Each rotor drive of a small quadcopter needs an upper housing. The same part should serve left and right, front and rear.

Datum: rotor axis, on the arm's deck; x points outboard.

- The deck's outline is a round of radius 14.7 on the axis, joined to one of radius 8.9 at x -13.65. Inboard of that the deck goes on, 16.4 mm wide, to x -34.2. A lead slot reaches x -22.5.
- A drive plate 1.2 mm thick lies on the deck and must be clamped. Three 1.7 x 6 screws come up through the 1 mm deck, on radius 11.6 at 0 and ±95°.
- A bearing tube, 7.2 mm across at its top, rises to z 21. A turning hub starts at z 21.9.
- Blades sweep above z 21.6.
- Motor: 10 mm across, at x -13.65, top at z 12.5. Leads leave its top. It gives off about 1.5 W in hover and needs air.
- Thrust of 1.3 N pushes the plate upward.
- 400,000 a year, outdoors in dry weather.

One shape for all four corners means it must be symmetrical about the arm's line, so every opening off that line has a twin. ABS with 1 mm walls is enough: 1.3 N on the rotor's axis puts 0.6 N on each of the two side screws, which lie 1.0 mm behind it, and 0.1 N on the outboard one, 11.6 mm ahead.

Three bosses reach down to z 1.2 and clamp the plate against the deck. The screws bite 3.8 mm into them, after 1 mm of deck and 1.2 mm of plate.

The roof rises to z 17, 4.6 mm under the blades. A neck goes on to z 21.5 round the bearing tube, and stops 0.4 mm below the hub.

The motor stands in its own tower. Two windows, 8.2 mm wide, and slots in the roof let the propeller's air in along the can. A rib 0.2 mm above the motor keeps it from creeping up. A low skirt inboard covers the lead slot. Two more vents open the drum, and the mould's cavity forms all these openings without slides.

CAD program (CadQuery, mm):

```python
"""Pod top. The origin lies on the rotor's axis at the arm's underside, 22 mm below the deck: z 22 here is the brief's z 0."""

import math
import cadquery as cq

WALL = 1.0
DRAFT = 0.8  # degrees, on walls, ribs and bosses along the pull; the roof's slots and smallest holes are straight
LEAN = math.tan(math.radians(DRAFT))
SHUT_OFF = 3  # degrees, on every edge of an opening along which the mould's halves shut on each other
SHUT_LEAN = math.tan(math.radians(SHUT_OFF))
CORNER_R = 0.5
PLAY = 0.1  # between mouldings that lie against each other
PILOT_R = 0.68
BOSS_R = 1.9
DRUM_R = 15
TOWER_R = 9.2
LOBE_R = 8.5
POD_SEAM_Z, POD_RIM_Z, POD_TOP_Z, NECK_Z, NECK_R = 22, 36, 39, 43.5, 5.1
PLATFORM_R, TOWER_EDGE_Z, POD_BLEND = 10.6, 36.6, 2.5
POD_SCREW_R, POD_SCREW_ANGLES = 11.6, (0, 95, -95)
VENT_R, VENT_AT_R, VENT_ANGLES = 1.7, 11.6, (130, -130)
TOWER_WINDOW_Z, TOWER_WINDOW_HALF, TOWER_WINDOW_ANGLE, DIMPLE_R = 31.5, 4.1, 121, 2
MODULE = 0.3
PINION_TEETH = 11
GEAR_TEETH = 80
CENTRES = MODULE * (PINION_TEETH + GEAR_TEETH) / 2
MOTOR_LENGTH = 20
MOTOR_Z = 14.5
MOUNT_PLATE = 1.2
TUBE_R = 3.6


def polar(radius, angle):
    return (radius * math.cos(math.radians(angle)), radius * math.sin(math.radians(angle)))


def turned(shape, angle):
    return shape.rotate((0, 0, 0), (0, 0, 1), angle)


def rib(x0, x1, y0, y1, root, tip, lean=LEAN):
    """A drafted rib that has these sizes at its tip."""
    length, width, growth = x1 - x0, y1 - y0, 2 * abs(tip - root) * lean
    return (
        cq.Workplane("XY", origin=((x0 + x1) / 2, (y0 + y1) / 2, tip))
        .rect(length, width)
        .workplane(offset=root - tip)
        .rect(length + growth, width + growth)
        .loft(ruled=True)
    )


def cone(radius, root, tip, at=(0, 0), lean=LEAN):
    """A drafted round that has its radius at height root, and narrows toward tip."""
    height = abs(tip - root)
    end = radius - height * lean
    low, high = (radius, end) if tip > root else (end, radius)
    return cq.Workplane(obj=cq.Solid.makeCone(low, high, height, cq.Vector(*at, min(root, tip))))


def post(radius, root, tip, at=(0, 0)):
    """A drafted round that has its radius at the tip."""
    return cone(radius, tip, root, at, -LEAN)


def pin(radius, z0, z1, at=(0, 0)):
    return cq.Workplane("XY", origin=(*at, z0)).circle(radius).extrude(z1 - z0)


def pod_top_body(inset=0):
    """Drum, raised platform, tower and its skirt; with an inset, the room in them."""
    step, foot = POD_SEAM_Z * LEAN + inset, POD_SEAM_Z - bool(inset)
    tower = TOWER_R - step - 0.2
    edge = TOWER_EDGE_Z - 0.4 * inset
    rim = POD_RIM_Z - inset
    drum = cone(DRUM_R - step, foot, rim)
    platform = cone(PLATFORM_R - inset, rim, POD_TOP_Z - inset, lean=0.1)
    shaft = cone(tower, foot, rim, (-CENTRES, 0))
    if inset:
        drum = drum.faces(">Z").edges().fillet(CORNER_R)
        platform = platform.faces(">Z").edges().fillet(CORNER_R)
        body = drum.union(shaft)
    else:
        # Rounds the two upright creases between the drum and the tower
        body = (
            drum.union(shaft)
            .edges()
            .filter(lambda e: abs(e.Center().y) > TOWER_R - 1.5 and e.BoundingBox().zlen > 1)
            .fillet(POD_BLEND)
        )
    return (
        body.union(platform)
        .union(cone(tower - (rim - foot) * LEAN, rim, edge, (-CENTRES, 0)))
        .union(cone(tower - (edge - foot) * LEAN, edge, POD_TOP_Z - inset, (-CENTRES, 0), 1))
        .union(cone(LOBE_R - step - 0.1, foot, POD_SEAM_Z + 2.4 - inset, (-CENTRES - 2.6, 0), 0.25))
    )


def pod_top_openings():
    """The tower's two windows, its roof slots and centre hole, and the drum's vents."""
    # The windows' sides and backs lean for the mould's shut-off
    window = rib(3, 12, -TOWER_WINDOW_HALF, TOWER_WINDOW_HALF, POD_TOP_Z + 1, TOWER_WINDOW_Z, SHUT_LEAN).cut(
        cone(7.15, TOWER_WINDOW_Z - 1, POD_TOP_Z + 2, lean=2 * SHUT_LEAN)
    )
    windows = [turned(window, side * TOWER_WINDOW_ANGLE) for side in (1, -1)]
    slot = cq.Workplane("XY", origin=(2, -0.8, POD_TOP_Z - WALL)).box(2.9, 1.6, WALL + 1, centered=False)
    slots = [turned(slot, angle) for angle in (65, 180, -65)] + [pin(0.9, POD_TOP_Z - WALL, POD_TOP_Z + 1)]
    vents = [post(VENT_R, POD_TOP_Z + 1, POD_RIM_Z - WALL - 0.2, polar(VENT_AT_R, angle)) for angle in VENT_ANGLES]
    return [shape.translate((-CENTRES, 0, 0)) for shape in windows + slots] + vents


def vent_block(half, end, root, tip, lean=LEAN):
    """A drafted prism, round about a vent on +x and square at its outer end."""
    wires = []
    for z, inset in ((root, 0), (tip, abs(tip - root) * lean)):
        r, x = half - inset, end - VENT_AT_R - inset
        mid = r * math.sqrt(0.5)
        wires.append(
            cq.Workplane("XY", origin=(VENT_AT_R, 0, z))
            .moveTo(-r, 0)
            .threePointArc((-mid, -mid), (0, -r))
            .lineTo(x, -r)
            .lineTo(x, r)
            .lineTo(0, r)
            .threePointArc((-mid, mid), (-r, 0))
            .close()
            .val()
        )
    return cq.Workplane(obj=cq.Solid.makeLoft(wires, True))


def vent_hood():
    """Two cheeks that slope down from the platform to the rim, round a vent on +x."""
    half, foot = VENT_R + 0.2 + WALL, POD_RIM_Z - WALL
    slope = cone(DRUM_R - 0.1, POD_RIM_Z - 0.5, POD_TOP_Z, lean=0.8).union(pin(DRUM_R, foot, POD_RIM_Z - 0.5))
    hood = (
        vent_block(half, DRUM_R, POD_RIM_Z, POD_TOP_Z)
        .union(cone(half, POD_RIM_Z, foot, (VENT_AT_R, 0)))
        .intersect(slope)
        .intersect(pin(DRUM_R - 0.7, 0, NECK_Z))
    )
    return hood, vent_block(half - WALL, DRUM_R + 1, POD_RIM_Z, POD_TOP_Z + 1, lean=-LEAN)


seat = POD_SEAM_Z + MOUNT_PLATE
hood, mouth = vent_hood()

part = (
    pod_top_body()
    .union(cone(NECK_R, POD_TOP_Z - 0.5, NECK_Z))
    .cut(pod_top_body(WALL))
    .cut(post(TUBE_R + PLAY, POD_RIM_Z, NECK_Z))
    .cut(cone(TUBE_R + 0.7, POD_TOP_Z - WALL, POD_TOP_Z - WALL + 0.6, lean=1))
)

boss = (
    post(BOSS_R, POD_TOP_Z, seat, (POD_SCREW_R, 0))
    .union(rib(POD_SCREW_R, DRUM_R - 1.05, -1.4, 1.4, POD_TOP_Z, seat))
    .union(post(DIMPLE_R + WALL, POD_TOP_Z, POD_RIM_Z - 0.3 - WALL, (POD_SCREW_R, 0)))
    .intersect(pod_top_body(WALL / 2))
)
for angle in POD_SCREW_ANGLES:
    part = part.union(turned(boss, angle))
for angle in VENT_ANGLES:
    part = part.union(turned(hood, angle))
part = part.union(
    rib(4.2 - CENTRES, 5.3 - CENTRES, -2, 2, POD_TOP_Z - WALL / 2, MOTOR_Z + MOTOR_LENGTH + 2 * PLAY)
)  # keeps the motor down

for at in [polar(POD_SCREW_R, angle) for angle in POD_SCREW_ANGLES]:
    part = (
        part.cut(cone(PILOT_R, seat, POD_RIM_Z - WALL, at, 0.01))
        .cut(cone(PILOT_R + 0.25, seat, seat + 0.4, at, 0.75))  # the pilot hole's lead-in
        .cut(pin(PILOT_R - 0.15, POD_RIM_Z - 2, POD_TOP_Z, at))
        .cut(post(DIMPLE_R, POD_TOP_Z + 1, POD_RIM_Z - 0.3, at))
    )
for angle in VENT_ANGLES:
    part = part.cut(turned(mouth, angle))
for opening in pod_top_openings():
    part = part.cut(opening)

result = part
```
